On a belly-landing RC aircraft the propeller often strikes the ground, and it must give way without bending the motor's shaft. This part joins the two: the shaft is 2.97 mm in diameter and stands 7.5 mm ahead of the motor's turning face, while the propeller has a 5 mm bore and a centre 11 mm across and 5 thick. A stretched rubber ring with a 2.2 mm cord lies over the blade roots and needs an anchorage on each side, behind the propeller. The drive gives up to 0.042 N m and 3 N of forward pull, at up to 12,000 rpm. We build 20,000 aircraft a year with one each.

At 12,000 rpm the propeller's seat must run true to the shaft, so bore, seat and spigot are turned in one chucking, from 6061-T6 bar.

The body is 9 mm across and 5.5 long. Ahead of it the spigot is a cone, 4.9 mm at the root and 3.4 at the tip over 1.5 mm. It centres the 5 mm bore, yet a struck blade can tip off it and the ring can draw it back; a straight, longer spigot would jam.

A cross hole, tapped M2 from both sides 3 mm from the back, takes two screws that do two jobs. Their points clamp the shaft and their heads stand out as posts for the ring. Full torque is 0.042 / 0.0015 = 28 N at the shaft's surface, so with friction of 0.15 each screw must press with about 95 N. The 3 mm wall gives each about seven threads. An M2 x 6 leaves 3 mm of shank free, enough for the 2.2 mm cord.

CAD program (CadQuery, mm):

```python
"""Propeller hub."""

import cadquery as cq

SHAFT_BORE = 3
HUB_D = 9
HUB_L = 5.5
POST_Z = 3
POST_D = 2
SPIGOT_D, SPIGOT_TIP_D, SPIGOT_L = 4.9, 3.4, 1.5  # a cone: a struck blade tips off it at about 1 N, and the ring draws it back
HUB_CHAMFER = 0.3

bore, top = SHAFT_BORE / 2, HUB_L + SPIGOT_L
hub = (
    cq.Workplane("XZ")
    .polyline([
        (bore + HUB_CHAMFER, 0),
        (HUB_D / 2 - HUB_CHAMFER, 0),
        (HUB_D / 2, HUB_CHAMFER),
        (HUB_D / 2, HUB_L - HUB_CHAMFER),
        (HUB_D / 2 - HUB_CHAMFER, HUB_L),
        (SPIGOT_D / 2, HUB_L),
        (SPIGOT_TIP_D / 2, top),
        (bore, top),
        (bore, HUB_CHAMFER),
    ])
    .close()
    .revolve(360, (0, 0), (0, 1))
)

# M2 for the two posts
posts = cq.Workplane("XZ", origin=(0, 0, POST_Z)).circle(POST_D / 2).extrude((HUB_D + 1) / 2, both=True)

result = hub.cut(posts)
```
